This flange hangs a vacuum lifter under an etch chamber and seals it there. Measured downwards from the port's floor: the port is a 52.5 mm counterbore, 6.8 mm deep, with a 35 mm opening and four M6 threads on a 45 mm square. A guide sleeve with a 22.06 mm spigot, 12 mm long, is pressed in from above, and its 31 mm foot rests at 0. A stainless flange, 51.94 mm across, seats at 19 mm and must be centred; three M5 × 22 screws on a 42 mm circle reach 6.8 mm beyond that seat. O-rings of 2.62 mm cord, with bores of 39.34 and 25.07 mm, seal the two faces. The flange carries a side moment of about 40 N m and 670 N along the axis, with high vacuum inside, at 60 °C. The shop needs 150 a year.

The flange has to locate two neighbours on one axis and leave no leak path or trapped gas. It is milled from 6061, with bore and recess cut true to each other.

- **Boss:** 52 mm across and 7 mm high, so it lands on the port's floor 0.2 mm before the plate touches the chamber.
- **Plate:** 60.3 mm square and 15 mm thick, which takes the four 6.6 mm holes outside the boss.
- **Recess:** 52 mm across and 3 mm deep; it centres the stainless flange with 0.06 mm of play.
- **Grooves:** 2 mm deep and 3.4 mm wide, which squeezes the cord by 0.6 mm. Their inner walls, 40 and 25.5 mm across, stretch the rings by 2% and so hold them during assembly.
- **M5 threads:** blind, 9 mm deep. The drill's point stops 4.3 mm short of the upper groove's floor, so no hole bypasses the seal.
- **Vent:** a slot 0.5 mm deep runs out from under the sleeve's foot and lets that corner pump out.

The part in FreeCAD (millimetres):

```python
"""Main flange. z runs downwards from the plate's upper face, so the port's floor is at z = -7."""

import math
import FreeCAD as App
import Part
from FreeCAD import Vector

PITCH = {2: 0.4, 2.5: 0.45, 3: 0.5, 4: 0.7, 5: 0.8, 6: 1.0}
TAP_DRILL = {2: 1.6, 2.5: 2.05, 3: 2.5, 4: 3.3, 5: 4.2, 6: 5.0}
CLEARANCE = {2: 2.4, 2.5: 2.9, 3: 3.4, 4: 4.5, 5: 5.5, 6: 6.6}
RUN_OUT = 3  # pitches of drilled hole below a blind thread
EDGE = 0.3
FLANGE_W, FLANGE_T, FLANGE_CORNER = 60.3, 15, 6
BOSS_D, BOSS_H = 52, 7
FLANGE_BORE = 22
FLANGE_RECESS = 3  # pilots the small flange on 2.2 of land, of which 1.6 is in before the O-ring touches
MOUNT_SQUARE, MOUNT_SCREW = 45, 6  # bolts to the chamber
GROOVE_W = 3.4
GROOVE_DEPTH = 2
CHAMBER_GROOVE_D, FLANGE_GROOVE_D = 40, 25.5  # inner walls, which stretch the rings by 2%
BOLT_R = 21
BOLT = 5
BOLT_THREAD = 9
BOLT_START = 90
FOOT_VENT_W, FOOT_VENT_DEPTH, FOOT_VENT_R = 3, 0.5, 16  # pumps out the corner under the sleeve's foot
SMALL_D = 52
X_SMALL = FLANGE_T - FLANGE_RECESS


def circle_of(radius, count, start=0):
    return [(radius * math.cos(a), radius * math.sin(a)) for a in (math.radians(start + k * 360 / count) for k in range(count))]


def square_of(side):
    return [(u * side / 2, v * side / 2) for u, v in ((1, 1), (-1, 1), (-1, -1), (1, -1))]


def drilled(point, z, d, depth):
    """A hole from z down at the point; depth is that of the full diameter."""
    return Part.makeCylinder(d / 2, depth, Vector(point[0], point[1], z - depth))


def tapped(point, z, size, depth):
    """A blind tapped hole from z down at the point."""
    thread = drilled(point, z, size, depth)
    return thread.fuse(drilled(point, z, TAP_DRILL[size], depth + RUN_OUT * PITCH[size]))


BOLTS = circle_of(BOLT_R, 3, BOLT_START)
FLANGE_OUTLINE = [point for u, v in square_of(2) for point in [(u * FLANGE_W / 2, v * (FLANGE_W / 2 - FLANGE_CORNER)), (u * (FLANGE_W / 2 - FLANGE_CORNER), v * FLANGE_W / 2)][::int(u * v)]]

outline = [Vector(x, y, 0) for x, y in FLANGE_OUTLINE]
flange = Part.Face(Part.makePolygon(outline + outline[:1])).extrude(Vector(0, 0, FLANGE_T))
flange = flange.fuse(drilled((0, 0), 0, BOSS_D, BOSS_H))
flange = flange.cut(drilled((0, 0), FLANGE_T + 1, FLANGE_BORE, FLANGE_T + BOSS_H + 2))
flange = flange.cut(drilled((0, 0), FLANGE_T, SMALL_D, FLANGE_RECESS)).removeSplitter()

rims = [
    e for e in flange.Edges
    if isinstance(e.Curve, Part.Circle)
    and min(abs(e.Curve.Center.z + BOSS_H), abs(e.Curve.Center.z - FLANGE_T)) < 1e-4
]
flange = flange.makeChamfer(EDGE, rims)

for z, d in ((X_SMALL - GROOVE_DEPTH, FLANGE_GROOVE_D), (-BOSS_H, CHAMBER_GROOVE_D)):
    groove = Part.makeCylinder(d / 2 + GROOVE_W, GROOVE_DEPTH, Vector(0, 0, z))
    groove = groove.cut(Part.makeCylinder(d / 2, GROOVE_DEPTH, Vector(0, 0, z)))
    flange = flange.cut(groove)

for point in square_of(MOUNT_SQUARE):
    flange = flange.cut(drilled(point, FLANGE_T, CLEARANCE[MOUNT_SCREW], FLANGE_T))
for point in BOLTS:
    flange = flange.cut(tapped(point, X_SMALL, BOLT, BOLT_THREAD))

# the vent starts inside the bore and ends round
r = FOOT_VENT_W / 2
a, b = Vector(0, -r, -BOSS_H), Vector(FOOT_VENT_R, -r, -BOSS_H)
c, d = Vector(FOOT_VENT_R, r, -BOSS_H), Vector(0, r, -BOSS_H)
vent = Part.Wire([
    Part.LineSegment(a, b).toShape(),
    Part.Arc(b, Vector(FOOT_VENT_R + r, 0, -BOSS_H), c).toShape(),
    Part.LineSegment(c, d).toShape(),
    Part.LineSegment(d, a).toShape(),
])
flange = flange.cut(Part.Face(vent).extrude(Vector(0, 0, FOOT_VENT_DEPTH)))

result = flange.removeSplitter()
Part.show(result)
```
